Two of a submarine's thrusters stand upright in the middle of round stainless ducts, 314 mm inside with a 3 mm wall. A single arm joins each thruster to its duct.

The thruster is held in a clamp band, whose two feet point at the duct wall. The arm is bolted to the outside of one foot, 5 mm from the plane through the thruster's axis. Two M6 bolts sit 98 mm from that axis, 26 mm apart along it.

The arm must:
- carry 22 kg and 380 N of thrust along the axis, together about 600 N, in either direction;
- hold the motor's torque of 13.5 Nm, and 27 Nm for a second as it starts;
- not dent or tear the thin duct;
- block little of the water's way;
- survive in fast sea water, where paint would wear.

Two a year, one for each duct.

The thrust acts along the duct, 156 mm from its wall, so it tries to tear the arm off with 600 × 0.156 = 94 Nm. A flat plate set on edge to the flow is stiff in just that direction and blocks only its own thickness. It is laser-cut from 8 mm stainless 316, which needs no paint and can be welded to the duct.

At the bolts it is 50 mm wide. Where it begins to flare, the bending stress is 600 × 120 / (8 × 50² / 6) = 22 MPa. The starting torque bends it the thin way, most where the two bolt holes leave 36.8 mm of the width: 27,000 / (36.8 × 8² / 6) = 69 MPa, about a third of the yield stress of 316.

The duct's 3 mm wall is the weak partner, so the arm widens to a foot 160 mm long. This spreads the pull over more than three times the length of a straight arm.

Two 6.6 mm holes, 14 mm from the end, take the clamp's bolts.

The model, in CadQuery:

```python
"""Duct hanger."""

import math
import cadquery as cq

DUCT_D = 320
DUCT_WALL = 3
BAND_W, BAND_T, BAND_BOLT_R, BAND_BOLTS, HANGER_T = 50, 3, 98, (-13, 13), 8
BAND_GAP = 4  # the bolts draw it shut, and clamp the hanger to the inboard foot
HANGER_Y = BAND_GAP / 2 + BAND_T + HANGER_T / 2

HANGER_START = BAND_BOLT_R - 14
HANGER_REACH = math.sqrt((DUCT_D / 2 - DUCT_WALL - 0.05) ** 2 - (HANGER_Y + HANGER_T / 2) ** 2)


def make_duct_hanger():
    """Its foot spreads the thruster's weight and thrust over the duct. Drawn from its bolted end, 84 mm from the thruster's axis: x runs toward the duct's wall, y along the axis."""
    reach, neck, foot = HANGER_REACH - HANGER_START, 36, 80
    return (
        cq.Workplane("XY")
        .polyline([(0, -BAND_W / 2), (neck, -BAND_W / 2), (reach - 8, -foot), (reach, -foot), (reach, foot), (reach - 8, foot), (neck, BAND_W / 2), (0, BAND_W / 2)])
        .close()
        .pushPoints([(BAND_BOLT_R - HANGER_START, y) for y in BAND_BOLTS])
        .circle(6.6 / 2)
        .extrude(HANGER_T)
    )


result = make_duct_hanger()
```
